A floating pool robot needs a top cover that carries its solar panels and controls in full sun and splashing water; it bears no lifting load, only the 4 N with which a spring presses each button up against it. In mm from centreline, midships (y astern) and keel, it meets the hull's rim at z 96 and its screw points at x ±96, y -168, -50, 90 and 245 (z 134), and at (±190, -110), (±194, -28) and (±187, 246) (z 96). It holds two 2 mm laminates from x 35.5 to 202.5, 202.5 long inboard and 115 outboard; a 23 by 138 lens at y 1 and a 7.5 window at y 143, over a lamp housing that reaches z 173; buttons 20.5 by 40 at y -159.5 and 21.5 by 49 at y 229; and sensors 30 by 13 at (±156, -224), z 115.5. Roller pins end at (±215, -181.5), z 98, and must not climb out. A hand reaches a grip under the bow between y -243 and -199. The grip belongs to a drawer 244 wide, which slides out ahead through the bow. Each laminate's lead leaves its back at (±62, 10) and ends in a plug 10 thick. Caps 15 wide and 1.2 thick go on the bow's corners at x ±206. At the stern the hull's bridge, which joins its two floats, reaches x ±125 and z 129.8, and above it a charge socket at x 0, z 141.6 has a cap that fingers must reach.

This is a wide shell with many seats and no great load, so it is one ASA injection moulding, 2.5 mm thick. Plain ABS is cheaper, but fades and turns brittle in full sun; ASA stands the sun far better, shrinks about alike and suits the same mould. A narrow spine clears the lamp housing. From it the flanks fall at 20 degrees, so water runs off and each laminate lies flat in a recess with bevelled sides, where it is bonded. But the recess's outboard rim stands about 2.4 mm above the laminate's low edge, and alone would keep a strip of water some 7 mm wide on it. So each recess has a 6 mm drain hole down through its outboard side, at (±206, -40), whose mouth reaches 1 mm below that edge; in a 4 mm hole, surface tension could hold the water back. The water drips on the float's closed top and leaves through the open tube of the thruster's lead.

All screws come from below into blind bosses, which keeps screw holes out of the top. Collars under the two button openings guide the keys and stop their flanges. Slim posts end 0.6 mm above the roller pins, so closing the deck also keeps the pins in. Upright frames at y 110 and 180 stiffen the part astern of the panels.

A slot 150 wide lets the hand down to the grip, and the bow is arched open beneath it. Brows frame the two sensors, whose faces stand 0.3 mm proud of them, and each brow needs a slide in the mould. The gate sits in the hole under the small window, which then covers its mark.

The model, in CadQuery:

```python
"""Deck, moulded in ASA."""

import math
import cadquery as cq

WALL, HULL_WALL, DRAFT, FINE_DRAFT = 2.5, 2.8, 1.0, 0.6
SEAM_Z = 96                                   # deck meets hull
HALF_WIDTH, CORNER_Y, BOW_SWEEP, NOSE_R = 225, -192, 20.7, 126
BOW_SLOPE = math.tan(math.radians(BOW_SWEEP))
NOSE_Y = CORNER_Y - HALF_WIDTH * BOW_SLOPE
STERN_Y, STERN_R = 269, 900
FLANK = [(HALF_WIDTH, CORNER_Y, 3), (HALF_WIDTH + 1, -18, 8), (164, 72, 72), (181, 137, 12), (202.5, 142, 3), (200, 259, 4)]
ROOF = [(-280, 178.4, 112.5, 38, 6.2), (-240, 179.8, 112, 28, 3.6), (-200, 181.2, 111, 15.5, 0.6), (-160, 181.8, 110, 14.5, 0.2),   # y, crown, edge, the spine's half width and camber
        (-120, 182.2, 109, 14.5, 0.2), (-40, 182.9, 107, 14.5, 0.2), (40, 183, 106.5, 14.5, 0.2), (120, 182.6, 106.5, 14.5, 0.2), (200, 179.4, 106.5, 14.5, 0.2), (280, 171, 106.5, 14.5, 0.2)]
FLANK_CAMBER, EDGE_BREAK = 1, 1.5
BARREL_X, BARREL_Z, BARREL_R, BARREL_Y, BARREL_TOE = 158, 83, 46, 140, 1.3
SHOULDER_LINE, LINE_W, LINE_DEEP = [(178.5, 134), (176, 264)], 1.4, 0.5
ARCH_Z, ARCH_SLOPE, ARCH_R, NOTCH_X = 169.3, 0.324, 100, 128.5
SKIRT_EDGE = [(180, SEAM_Z - 0.5), (168, 98), (147, 105.5), (NOTCH_X + 0.5, 110)]
SLOT_Y, SLOT_HALF, SLOT_NOSE_Y, SLOT_END_Y, GABLE_Z = -199, 75, -249, -223.5, 151
SLOT = [(0, SLOT_NOSE_Y, 100), (SLOT_HALF, SLOT_END_Y, 12), (SLOT_HALF, SLOT_Y, 12)]
PANEL = [(35.5, -159.5), (202.5, -153), (202.5, -38), (35.5, 43)]
PANEL_Z, PANEL_SLOPE, PANEL_T, PANEL_BEVEL = 170.6, 0.362, 2, 48
LENS_W = 23
LENS_L = 138
LENS_R = 10
LENS_Y = 1
LENS_SEAT_Z = 180.4
EYE_Y, EYE_D, EYE_SEAT_Z = 143, 7.5, 180
RELEASE_Y = -159.5
RELEASE_W = 20.5
RELEASE_L = 40
RELEASE_STOP_Z = 171
POWER_Y = 229
POWER_W = 21.5
POWER_L = 49
POWER_STOP_Z = 168
SONAR_X = 156
SONAR_Y = -224
SONAR_Z = 115.5
SONAR_W = 30
SONAR_H = 13
SONAR_DEEP = 18
CAP_X, CAP_W, CAP_Z, CAP_T = 206, 15, 102.5, 1.2
MOUTH_X = 124
TUNNEL_Z = 127
BRIDGE_Z = TUNNEL_Z + HULL_WALL
ROLLER_X = 215
ROLLER_Y = -181.5
ROLLER_PIN_Z = 48
ROLLER_PIN_L = 50
WELLS = [(190, -110), (194, -28), (187, 246)]             # deck screws through the floats
CUPS = [(96, -168), (96, -50), (96, 90), (96, 245)]       # deck screws through the bridge
CUP_Z = 134
PILOT = 2.3
BOSS = 6.2
ENTRY_Z = 141.6
PLUG_WAY = 12
tan = lambda degrees: math.tan(math.radians(degrees))
bow_y = lambda x: NOSE_Y + abs(x) * BOW_SLOPE
arch_z = lambda x: ARCH_Z - abs(x) * ARCH_SLOPE
both_sides = lambda spots: [(side * x, y) for side in (1, -1) for x, y in spots]
FLAT = cq.Plane.named("XY")
ACROSS = cq.Plane.named("YZ")                              # sketches in (y, z), drawn out along x
ALONG = cq.Plane.named("XZ")                               # sketches in (x, z), drawn out along -y


def outline(corners, inset=0.0, plane=FLAT, level=0.0):
    """A closed line through corners (u, v) or (u, v, radius), moved in by inset."""
    spots = [cq.Vector(c[0], c[1], 0) for c in corners]
    hand = math.copysign(1, sum(a.cross(b).z for a, b in zip(spots, spots[1:] + spots[:1])))
    bends = []
    for k, corner in enumerate(corners):
        a, b = (spots[k] - spots[k - 1]).normalized(), (spots[(k + 1) % len(spots)] - spots[k]).normalized()
        tip = spots[k] + cq.Vector(-a.y - b.y, a.x + b.x, 0) * (hand * inset / (1 + a.dot(b)))
        turn = math.atan2(a.cross(b).z, a.dot(b))
        r = max(corner[2] - inset * math.copysign(1, turn * hand), 0.3) if len(corner) > 2 and corner[2] else 0
        run = r * math.tan(abs(turn) / 2)
        bends.append((tip - a * run, tip + (b - a).normalized() * (r / math.cos(turn / 2) - r), tip + b * run) if r else (tip,))
    bends, edges = [[plane.toWorldCoords((p.x, p.y, level)) for p in bend] for bend in bends], []
    for bend, after in zip(bends, bends[1:] + bends[:1]):
        if len(bend) == 3:
            edges.append(cq.Edge.makeThreePointArc(*bend))
        if (after[0] - bend[-1]).Length > 1e-6:
            edges.append(cq.Edge.makeLine(bend[-1], after[0]))
    return cq.Wire.assembleEdges(edges)


def prism(corners, start, end, draft=0.0, inset=0.0, plane=FLAT):
    """The outline drawn out from start to end along the plane's normal, narrowing by the draft on its way."""
    first = outline(corners, inset, plane, start)
    if not draft:
        return cq.Solid.extrudeLinear(first, [], plane.zDir * (end - start))
    return skin(first, outline(corners, inset + abs(end - start) * tan(draft), plane, end))


def sector(arc):
    """The closed line round an arc and its centre."""
    centre = arc.arcCenter()
    return cq.Wire.assembleEdges([arc, cq.Edge.makeLine(arc.endPoint(), centre), cq.Edge.makeLine(centre, arc.startPoint())])


def bend_face(a, b):
    """The round face between two arcs."""
    middle = (a.positionAt(0.5) + b.positionAt(0.5)) * 0.5
    spot = cq.Vertex.makeVertex(*middle.toTuple())
    wedge = cq.Solid.makeLoft([sector(a), sector(b)], True)
    return min(wedge.Faces(), key=lambda f: f.distance(spot))


def skin(*wires):
    """A solid of flats and cones between outlines that have the same corners."""
    faces = [cq.Face.makeFromWires(wires[0]), cq.Face.makeFromWires(wires[-1])]
    for lower, upper in zip(wires, wires[1:]):
        for a, b in zip(lower.Edges(), upper.Edges()):
            if a.geomType() == "LINE":
                corners = [a.startPoint(), a.endPoint(), b.endPoint(), b.startPoint()]
                faces.append(cq.Face.makeFromWires(cq.Wire.makePolygon(corners, close=True)))
            else:
                faces.append(bend_face(a, b))
    return cq.Solid.makeSolid(cq.Shell.makeShell(faces)).fix()


def peg(d, start, end, draft=0.0, at=(0, 0), plane=FLAT):
    """A round pin or boss, d across at start."""
    foot, length = plane.toWorldCoords((*at, start)), end - start
    if draft:
        return cq.Solid.makeCone(d / 2, d / 2 - length * tan(draft), length, foot, plane.zDir)
    return cq.Solid.makeCylinder(d / 2, length, foot, plane.zDir)


def pilot(mouth, end, at=(0, 0)):
    """The cored hole for a thread-forming screw 2.9."""
    return peg(PILOT, mouth, end, FINE_DRAFT, at)


def rect(w, h, r=0.0, at=(0, 0)):
    return [(at[0] + i * w / 2, at[1] + j * h / 2, r) for i, j in ((1, -1), (1, 1), (-1, 1), (-1, -1))]


def block(x0, x1, y0, y1, z0, z1):
    return cq.Solid.makeBox(x1 - x0, y1 - y0, z1 - z0, cq.Vector(x0, y0, z0))


def symmetric(half):
    """The corners of the right half, then their mirror images on the way back."""
    return list(half) + [(-c[0], *c[1:]) for c in reversed(half) if c[0]]


def paired(*solids):
    return [*solids, *(s.mirror("YZ") for s in solids)]


def bodies(solids):
    """Several solids on one workplane."""
    return cq.Workplane("XY").newObject(solids)


PLAN = symmetric([(0, NOSE_Y, NOSE_R), *FLANK, (0, STERN_Y, STERN_R)])
PANEL_PLANE = cq.Plane((PANEL[0][0], 0, PANEL_Z), (1, 0, -PANEL_SLOPE), (PANEL_SLOPE, 0, 1))
on_panel = lambda x: (x - PANEL[0][0]) * math.hypot(1, PANEL_SLOPE)
PANEL_OUTLINE = [(on_panel(x), y) for x, y in PANEL]
FRAMES_Y = (110, 180)
FRAME_PLANE = cq.Plane((58, 0, 157), (0, 1, 0), (1, 0, -PANEL_SLOPE))
PANEL_LEAD = (62, 10)                                      # the leads leave the laminate's back
PANEL_DRAIN, PANEL_DRAIN_D = (206, -40), 6                 # its mouth reaches below the laminate's low edge
BARREL_PLANE = cq.Plane((BARREL_X, BARREL_Y, BARREL_Z), (1, tan(BARREL_TOE), 0), (tan(BARREL_TOE), -1, 0))
CAP_PLANE = cq.Plane((CAP_X, bow_y(CAP_X) + 0.4, 0), (1, BOW_SLOPE, 0), (BOW_SLOPE, -1, 0))
SONAR_EAR_Y, SONAR_EAR_Z = SONAR_Y + SONAR_DEEP + 6, SONAR_Z + 5.3
SOCKET_NOTCH = symmetric([(MOUTH_X + 3.2, SEAM_Z - 0.5), (MOUTH_X + 1.3, BRIDGE_Z + 0.3, 2), (20.5, BRIDGE_Z + 0.3), (19, ENTRY_Z + 12, 8)])


def roof(inset):
    """All under the deck's top: a narrow spine between two cambered flanks."""
    sections = []
    flip = lambda v: cq.Vector(-v.x, v.y, v.z)
    for y, crown, edge, spine, camber in ROOF:
        top = cq.Vector(0, y, crown - 1.05 * inset)
        crease, rim = cq.Vector(spine, y, crown - camber - 1.05 * inset), cq.Vector(HALF_WIDTH, y, edge - 1.05 * inset)
        swell = (crease + rim) * 0.5 + cq.Vector(0, 0, FLANK_CAMBER * (ROOF[-1][3] / spine) ** 2)
        rim = rim + (rim - crease) * 0.04
        foot = cq.Vector(rim.x, y, 60)
        sections.append(cq.Wire.assembleEdges([
            cq.Edge.makeThreePointArc(flip(crease), top, crease),
            cq.Edge.makeThreePointArc(crease, swell, rim),
            cq.Edge.makeLine(rim, foot),
            cq.Edge.makeLine(foot, flip(foot)),
            cq.Edge.makeLine(flip(foot), flip(rim)),
            cq.Edge.makeThreePointArc(flip(rim), flip(swell), flip(crease)),
        ]))
    return cq.Solid.makeLoft(sections)


def brow(body):
    """The edges at which the deck's top ends."""
    top = [f for f in body.faces().vals() if f.geomType() == "BSPLINE" and f.Area() > 5000]
    edges = [e for f in top for e in f.Edges()]
    return [e for e in edges if sum(e.isSame(other) for other in edges) == 1]


def barrel(inset):
    return peg(2 * (BARREL_R - inset), -200, 60, plane=BARREL_PLANE)


def arch(inset=0.0):
    """The opening in the bow through which the drawer leaves, in (x, z)."""
    return symmetric([(NOTCH_X + 2.8, SEAM_Z - 20), (NOTCH_X, arch_z(NOTCH_X) - inset, 1), (0, ARCH_Z - inset, ARCH_R)])


def bow_cutout():
    """What the deck's bow leaves open underneath."""
    eyebrows = prism(symmetric([(SKIRT_EDGE[0][0], SEAM_Z - 10), *SKIRT_EDGE]), 186, 300, plane=ALONG)
    gable = prism([(-176, GABLE_Z), (SLOT_Y - 4, GABLE_Z), (SLOT_Y - 7, GABLE_Z + 40), (-176, GABLE_Z + 40)], -SLOT_HALF - 10, SLOT_HALF + 10, plane=ACROSS)
    return eyebrows.fuse(prism(arch(), 178, 300, plane=ALONG).cut(gable))


def deck_body(inset):
    """The deck's outside as one solid; with an inset, the room inside it."""
    body = cq.Workplane(obj=prism(PLAN, SEAM_Z - inset, 200, 1.5, inset - inset * tan(1.5))).intersect(cq.Workplane(obj=roof(inset)))
    if not inset:
        body = body.newObject(brow(body)).chamfer(EDGE_BREAK)
    body = body.cut(bodies(paired(block(BARREL_X + 14, 240, 104, 290, BARREL_Z + 3, 200).cut(barrel(inset)))))
    body = body.cut(bodies([prism(symmetric(SLOT), 120, 200, -1.5, 1.1 - inset)]))
    if not inset:
        rim = [e for e in brow(body) if abs(e.Center().x) < SLOT_HALF + 2 and SLOT_NOSE_Y < e.Center().y < 0]
        body = body.newObject(rim).fillet(EDGE_BREAK)
    # Panel recesses with bevelled sides
    upright = (PANEL_T + 0.55 * inset) * (PANEL_SLOPE + 0.03)
    seat = [outline(PANEL_OUTLINE, -0.8 * inset - 0.35 - spread, PANEL_PLANE, z)
            for z, spread in ((-PANEL_T - inset, 0), (-0.45 * inset, upright), (16, upright + (16 + 0.45 * inset) * tan(PANEL_BEVEL)))]
    recess = skin(*seat).intersect(block(ROOF[-1][3] + 4, HALF_WIDTH - 8 + inset, SLOT_Y + 12, 100, 0, 200))
    body = body.cut(bodies(paired(recess)))
    # Seats of the status lens and the daylight window
    body = body.cut(bodies([prism(rect(LENS_W, LENS_L, LENS_R, (0, LENS_Y)), LENS_SEAT_Z - inset, 190, -3, -0.5 - 0.8 * inset)]))
    body = body.cut(bodies([peg(EYE_D + 0.2 + 1.6 * inset, EYE_SEAT_Z - inset, 190, -3, (0, EYE_Y))]))
    return body.solids().first()


def sonar_hood():
    """The brow round a pair of transducers, flaring back into the bow."""
    face = outline(rect(SONAR_W + 3.6, SONAR_H + 3.6, 8, (SONAR_X, SONAR_Z)), plane=ALONG, level=-SONAR_Y - 0.3)
    root = outline(rect(SONAR_W + 10, 27, 11, (SONAR_X, SONAR_Z - 2.5)), plane=ALONG, level=-SONAR_Y - 18)
    return cq.Solid.makeLoft([face, root], True).cut(prism(PLAN, SEAM_Z - 5, 200, 1.5, 1.5))


DECK_BOSSES = [(at, z) for spots, z in ((WELLS, SEAM_Z), (CUPS, CUP_Z), ([(SONAR_X, SONAR_EAR_Y)], SONAR_EAR_Z + WALL)) for at in both_sides(spots)]
BUTTON_WELLS = [(rect(RELEASE_W, RELEASE_L, 3, (0, RELEASE_Y)), RELEASE_STOP_Z), (rect(POWER_W, POWER_L, 3, (0, POWER_Y)), POWER_STOP_Z)]


def sonar_bore():
    return prism(rect(SONAR_W, SONAR_H, 6.2, (SONAR_X, SONAR_Z)), -SONAR_Y - SONAR_DEEP, -SONAR_Y + 6, -FINE_DRAFT, -0.1, ALONG)


def stern_cutout():
    """Room for the bridge's end, and for the fingers that take the socket's cap."""
    return prism(SOCKET_NOTCH, -STERN_Y - 60, -STERN_Y + 12, plane=ALONG)


def shoulder_line():
    """The fine groove at which the deck's top turns into the round shoulder."""
    (x0, y0), (x1, y1) = SHOULDER_LINE
    strip = prism([(x0 - LINE_W / 2, y0), (x0 + LINE_W / 2, y0), (x1 + LINE_W / 2, y1), (x1 - LINE_W / 2, y1)], 115, 135, -DRAFT)
    return strip.cut(roof(LINE_DEEP))


# Collars of the buttons, and the cheeks of the bow's opening
inside = [prism(corners, z, 190, -DRAFT, -2.2) for corners, z in BUTTON_WELLS]
inside += paired(prism(rect(1.5, 44, at=(NOTCH_X + 2, -208)), SKIRT_EDGE[-1][1] + 0.5, 150, -FINE_DRAFT))
# Screw bosses, frames, and the posts that keep the rollers' pins
inside += paired(peg(4, ROLLER_PIN_Z + ROLLER_PIN_L + 0.6, 120, -DRAFT, (ROLLER_X, ROLLER_Y)))
inside += [peg(BOSS - 0.4, z, z + 32, -FINE_DRAFT, at).cut(pilot(z, z + 32, at)) for at, z in DECK_BOSSES]
inside += paired(*(prism([(y - 0.6, 0), (y + 0.6, 0), (y + 0.9, 22), (y - 0.9, 22)], -10, 112, plane=FRAME_PLANE)
                   .intersect(prism(rect(100, 600, at=(110, 0)), 100, 200, -2)) for y in FRAMES_Y))
room = deck_body(WALL).cut(bodies(inside))

deck = deck_body(0).cut(room).cut(bodies([bow_cutout(), stern_cutout()]))
# The gable at the back of the handle slot, and the sensors' brows
gable = prism([(SLOT_Y + 1, GABLE_Z), (SLOT_Y - 2.2, GABLE_Z), (SLOT_Y - 0.6, ARCH_Z + 4), (SLOT_Y + 1, ARCH_Z + 4)], -60, 60, plane=ACROSS)
deck = deck.union(bodies([gable.intersect(prism(arch(-3), 180, 220, plane=ALONG)), *paired(sonar_hood())]))
openings = paired(
    sonar_bore(),
    prism(rect(CAP_W + 0.3, 40, 7, (0, CAP_Z + 20 - 0.15)), -CAP_T, 5, plane=CAP_PLANE),
    peg(PLUG_WAY, PANEL_Z - 30, PANEL_Z, at=PANEL_LEAD),
    peg(PANEL_DRAIN_D, SEAM_Z, PANEL_Z, at=PANEL_DRAIN),
    shoulder_line(),
)
openings += [prism(corners, z, end, draft, -play) for corners, z in BUTTON_WELLS for end, draft, play in ((190, DRAFT, 0.35), (z + 1, 45, 1.15))]
openings += [prism(rect(LENS_W - 7, LENS_L - 7, LENS_R - 3.5, (0, LENS_Y)), 170, 190), peg(EYE_D - 3, 170, 190, at=(0, EYE_Y))]
deck = deck.cut(bodies(openings))

result = deck
```
